Under the swivel housing of a hoist-hung gripper, this piece passes the 200 kg load from two hanger plates up to the housing and limits the swivel to 160 degrees each way. All sizes are from the swivel axis and the housing's underside. The housing is 107 mm across, with four M8 bolts on an 86 mm circle. A 30 mm nut reaches 10 mm down, with a 6 mm pin 4 mm down that sweeps out to a radius of 20 mm. The hanger plates are 10 mm thick, 72 mm wide and 23 mm apart, with their top edges 12 mm down. At 15 degrees of swing the frame's lug lands on this piece 25 mm from the axis. A hard shove on the handle turns the tool with about 175 N m. Yearly need: 20.

Everything here can be cut from one 12 mm plate of S355, so the swivel's stop costs no extra part. The central hole is 43 mm across and clears the pin's end by 1.5 mm. One tooth is left standing in it, reaching in to a radius of 16 mm.

The tooth's flanks slope 20 degrees each way and are set off by the pin's radius, so the pin's side lies flat on them at exactly 160 degrees. It bears at about 18 mm radius: 175 N m gives 9.7 kN, or about 90 MPa of shear and 210 MPa of bending at the tooth's root of about 9 x 12 mm, which S355 stands.

The hole also leaves solid plate where the frame's lug lands. The disc matches the housing at 107 mm. The hanger plates are welded on first and the four 9 mm bolt holes are drilled afterwards, so that weld distortion doesn't shift them.

The part in FreeCAD (millimetres):

```python
"""Swivel flange. z = 0 is its lower face, 12 mm below the housing's underside; x runs along the hanger plates, and at mid-swivel the pin points to -x."""

import math
import FreeCAD as App
import Part
from FreeCAD import Vector

CLEAR = {4: 4.5, 5: 5.5, 6: 6.6, 8: 9, 10: 11}


def sin(degrees):
    return math.sin(math.radians(degrees))


def cos(degrees):
    return math.cos(math.radians(degrees))


FLANGE_D, FLANGE_T, FLANGE_CIRCLE = 107, 12, 86
SPINDLE_PIN_D = 6
SWIVEL, KEYHOLE_D, TOOTH_TIP = 160, 43, 16  # each way, until that pin meets the tooth in the flange

FLANGE_SPOTS = [(FLANGE_CIRCLE / 2 * cos(a), FLANGE_CIRCLE / 2 * sin(a)) for a in (0, 180, 90, 270)]


def flank_point(radius, side):
    """The point of the tooth's flank at a radius; the flank's line passes the axis at the pin's radius."""
    flank = 180 - SWIVEL
    angle = flank - math.degrees(math.asin(SPINDLE_PIN_D / 2 / radius))
    return Vector(radius * cos(angle), side * radius * sin(angle), 0)


def make_swivel_flange():
    root_near, root_far = [flank_point(KEYHOLE_D / 2, side) for side in (-1, 1)]
    tip_near, tip_far = [flank_point(TOOTH_TIP, side) for side in (-1, 1)]
    keyhole = Part.Wire([
        Part.Arc(root_far, Vector(-KEYHOLE_D / 2, 0, 0), root_near).toShape(),
        # the stop's tooth
        Part.LineSegment(root_near, tip_near).toShape(),
        Part.Arc(tip_near, Vector(TOOTH_TIP, 0, 0), tip_far).toShape(),
        Part.LineSegment(tip_far, root_far).toShape(),
    ])
    flange = Part.makeCylinder(FLANGE_D / 2, FLANGE_T)
    flange = flange.cut(Part.Face(keyhole).extrude(Vector(0, 0, FLANGE_T)))
    for x, y in FLANGE_SPOTS:
        flange = flange.cut(Part.makeCylinder(CLEAR[8] / 2, FLANGE_T, Vector(x, y, 0)))
    return flange


result = make_swivel_flange()
Part.show(result)
```
